- Rear wall of a furnace's hot casing; it also shields the live terminals behind it from spills through the top vents. 1,500 a year.
- Datum: centre (x), front (y), bench (z).
- Lining ends at y 268; casing floor and lid span z 184 to 386.
- Side walls: inner faces x ±144.5; fixings y 276, z 215 and 355.
- Four ceramic tubes, x ±88, z 242.6 and 325.4: 10 mm noses pass, 14.8 mm heads stay inside.
- Exhaust tube, x 0, z 317: 20 mm nose, 26.8 mm head.
- Thermocouple: 10 mm, x −40, z 310; fixing z 327.
- Cut-out: fixings x 14 and 46, z 205.
- Vents above: x ±128, y 288 to 324. Rear panel: y 329.
- Drains in the base: x ±144.5, y 315.
- Cables: tied at x −75, −30, 10 and 125, z 125, in cool air.
- Chamber: 1,200 °C.

Three jobs meet here: closing the casing, trapping the tubes and keeping spills off live parts. One piece of 1 mm stainless 304, laser cut and bent, does all three.

The tube holes are 10.5 mm. Each 14.8 mm head overlaps the sheet by about 2 mm all round, so the back holds the tubes without cement. The exhaust's hole is 20.5 mm and works the same way. Side flanges 14 mm deep take the wall screws.

The top runs on to the rear as a hood under the vents. It falls 8 mm in 59 mm, and a lip 8 mm high stops liquid at the low edge. The liquid then runs off at both ends, near the drains and away from the terminals. The lip stays 1 mm clear of the rear panel.

Four tongues, 18 mm wide, reach down into the bay. Their slots hold the cable ties 59 mm below the casing's floor, because ties on the hot sheet would soften.

The model, in CadQuery:

```python
"""Casing back. Its top runs on as a hood under the cover's vents: it shields the terminals, and its lip leads spills off to both ends."""

import cadquery as cq

DEPTH = 330
SHEET, PLATE = 1, 1.5  # this part and the outer skins; the base and the casing's side walls
REAR_Y = DEPTH - SHEET
PILOT = 3.2
AXIS_Z, CHAMBER = 285, (160, 140, 100)
WALL_X = 146
FLANGE = 14
MUFFLE_W = 2 * (WALL_X - PLATE)
MUFFLE_H = 200
SEAL_Y = 68
LINING = 60
CHAMBER_END = SEAL_Y + CHAMBER[1]
BACK_Y, HOOD_FALL, HOOD_LIP = CHAMBER_END + LINING, 8, 8
HEATER = (15, 135, 98)  # thick, deep, high; it stands on the floor, with room to grow upward and forward
HEATER_Z = (HEATER[2] - CHAMBER[2]) / 2
WIRE = 1.1
COIL_R = 3.5
RUNS = 10
RUN_PITCH = 9.2
COIL_DEPTH = 6.5
COIL_X = CHAMBER[0] / 2 + COIL_DEPTH
ROD_D = 3
LEAD_X, LEAD_Z = COIL_R - (WIRE + ROD_D) / 2, (RUNS - 1) * RUN_PITCH / 2
LEADS = [(s * (COIL_X + LEAD_X), HEATER_Z + z) for s in (-1, 1) for z in (-LEAD_Z, LEAD_Z)]
TUBE_NOSE = (10, 14)
EXHAUST = (0, 32)
EXHAUST_D = 20
PROBE, PROBE_HOLE, CUT_OUT = (-40, 25), 11, (30, -80)  # the cut-out's seat stays under 125 C in a soak at 1200 C
BACK_FIXINGS = [(PROBE[0], PROBE[1] + 17), (CUT_OUT[0] - 16, CUT_OUT[1]), (CUT_OUT[0] + 16, CUT_OUT[1])]
BACK_TIES = (-75, -30, 10, 125)
TIE_Z = 125
Z = cq.Vector(0, 0, 1)
SIDES = (-1, 1)
DECK_RISE = 8
BACK_SCREWS = [(BACK_Y + DECK_RISE, AXIS_Z + s * 70) for s in SIDES]


def folded(plane, outline, span, t=SHEET, r=None):
    """Sheet that lies left of the outline, bent to an inner radius r, over a span along the plane's axis."""
    r, points = r or t, [cq.Vector(*p) for p in outline]
    ways = [(b - a).normalized() for a, b in zip(points, points[1:])]
    turns = list(zip(ways[:1] + ways, ways + ways[-1:]))
    inner = [p + Z.cross(a + b) * (t / (1 + a.dot(b))) for p, (a, b) in zip(points, turns)]
    section = cq.Sketch().polygon(points + inner[::-1] + points[:1])
    for p, q, (a, b) in list(zip(points, inner, turns))[1:-1]:
        for corner, radius in zip((p, q), (r + t, r) if a.cross(b).z > 0 else (r, r + t)):
            nearest = cq.selectors.NearestToPointSelector(corner.toTuple())
            section = section.vertices(nearest).fillet(radius).reset()
    start, end = span
    return cq.Workplane(plane).workplane(offset=start).placeSketch(section).extrude(end - start)


x, bend, rear, eave = MUFFLE_W / 2, 2 * SHEET, BACK_Y + FLANGE, REAR_Y - 2
low, high = AXIS_Z - MUFFLE_H / 2 - SHEET, AXIS_Z + MUFFLE_H / 2 + SHEET
gutter = high - HOOD_FALL

wall = folded("XY", [(-x, rear), (-x, BACK_Y), (x, BACK_Y), (x, rear)], (low, high - 3))
hood = folded("YZ", [(eave, gutter + HOOD_LIP), (eave, gutter), (BACK_Y, high), (BACK_Y, low)], (bend - x, x - bend))

# tongues carry the cable ties down in the cool air of the bay
tongue_low = TIE_Z - 8
tongues = (
    cq.Workplane("XZ", origin=(0, BACK_Y, 0))
    .pushPoints([(at, (tongue_low + low) / 2) for at in BACK_TIES])
    .rect(18, low - tongue_low)
    .extrude(-SHEET)
)
back = wall.union(hood).union(tongues).edges("|Y").edges("<Z").fillet(3)

# a pair of slots for each tie
tie_slots = (
    cq.Workplane("XZ", origin=(0, BACK_Y, 0))
    .pushPoints([(at + s * 3.5, TIE_Z) for at in BACK_TIES for s in SIDES])
    .slot2D(6, 2.4, 90)
    .extrude(-SHEET)
)
side_holes = cq.Workplane("YZ").pushPoints(BACK_SCREWS).circle(PILOT / 2).extrude(WALL_X, both=True)
back_holes = (
    cq.Workplane("XZ", origin=(0, BACK_Y, AXIS_Z))
    .pushPoints(BACK_FIXINGS)
    .circle(PILOT / 2)
    .pushPoints(LEADS)
    .circle((TUBE_NOSE[0] + 0.5) / 2)
    .pushPoints([EXHAUST])
    .circle((EXHAUST_D + 0.5) / 2)
    .pushPoints([PROBE])
    .circle(PROBE_HOLE / 2)
    .extrude(-SHEET)
)

result = back.cut(tie_slots).cut(side_holes).cut(back_holes)
```
